Near the charging end, the lower 300 mm of a furnace's shell slopes inward, and four upright stiffeners are needed on the 8 mm walls above that knee. Each has 1,245 mm from the knee up to a rim tube and holds a strip of wall up to 235 mm wide against the lining and, should it leak, against liquid aluminium (2,360 kg/m³) that stands 470 mm above the knee. Three of them are met at the flank by level rails 70 mm deep, whose undersides lie 55, 593 and 900 mm above the knee; one carries two pipe arms whose backs stand 75 mm from the wall. The foot ends free, 820 mm above the workshop floor, where people pass, and 80 stiffeners are made a year.

A flat bar on edge is the simplest stiffener for a welded wall. This one is 75 x 10 mm and 1,245 mm long, laser-cut from S235, and runs from the knee to the rim. Lower down the wall slopes away, and a straight rib would hang in the air.

The depth of 75 mm brings its edge to the backs of the pipe arms, which are welded straight onto it. It also stands 5 mm beyond the rails, which leaves a ledge for their welds.

If metal reached the steel, the push on the strip would be 0.5 x 10.9 kPa x 0.47 m x 0.235 m = 0.60 kN. Even as one load in the middle of the rib it gives 0.19 kN·m, and with 9.4 cm³ for the rib alone, 20 MPa.

The outer corner of the foot is cut off by 25 mm, since a square one would stick out at hip height.

The model, in OpenSCAD:

```openscad
// Knee rib.

$fn = 96;

SHELL_H = 1580;
KNEE_Z = 300;
RIB_W = 75;
RIB_T = 10;
RIB_SNIPE = 25;
RIM_H = 35;
RIM_Z = SHELL_H - RIM_H;

length = RIM_Z - KNEE_Z;
snipe = RIB_SNIPE;

module outline() {
    polygon([
        [0, 0],
        [RIB_W - snipe, 0],
        [RIB_W, snipe],
        [RIB_W, length],
        [0, length]
    ]);
}

rotate([90, 0, 0])
    linear_extrude(height = RIB_T, center = true)
        outline();
```
